- Fixed axle for the idler pulley at the far end of a drawer's toothed belt.
- Datum: top of a 5 mm aluminium deck, on the pulley's axis. The deck has an M3 thread there.
- Idler: runs on its own ball bearings, bore 5.05 mm, 9 mm high over its flanges. The belt's middle must run 12.5 mm above the deck.
- A 7 mm washer under an M3 screw head closes the top. Tightening this screw must not clamp the idler.
- Load: the drive pulls with up to 28 N. Both runs of belt carry that round the idler, so the post takes 56 N sideways at belt height.
- The belt is tensioned at the motor, not here.
- Inside a chamber at up to 45 °C.
- Quantity: 800 a year, one in each reader.

A short round axle with one shoulder is a lathe part, turned from 303 stainless because that steel cuts freely and does not rust.

The lower part is 8 mm in diameter and 8 mm high. This puts the middle of the 9 mm idler at 8 + 4.5 = 12.5 mm, level with the belt. Above it a 5 mm journal fits the idler's bore. The journal is 9.2 mm long, so the washer comes down on the post and leaves the idler 0.2 mm of end play.

A 3.2 mm hole runs right through. One long M3 screw then clamps washer, post and deck together, and the post needs no thread of its own.

The weakest place is the foot of the journal, where the wall is 0.9 mm. The belt's 56 N acts 4.5 mm above it, which gives 252 N mm over a section modulus of 10.2 mm³, or 25 MPa. That is far below the steel's yield strength.

The model, in OpenSCAD:

```openscad
// Idler post, drawn upside down: z = 0 is the journal's top end, under the washer,
// and the 8 mm part ends at z = 17.2, the face that stands on the deck.

$fn = 96;
eps = 0.01;

DECK = 60;
BELT_Z = 72.5;

IDLER_STEPS = [[5, 9.2], [8, BELT_Z - DECK - 4.5]];  // diameter and length

// Round steps stacked along z, the first one at the bottom.
module stepped(steps, z = 0, i = 0) {
    if (i < len(steps)) {
        translate([0, 0, z])
            cylinder(d = steps[i][0], h = steps[i][1]);
        stepped(steps, z + steps[i][1], i + 1);
    }
}

difference() {
    stepped(IDLER_STEPS);
    translate([0, 0, -eps])
        cylinder(d = 3.2, h = 20 + eps);
}
```
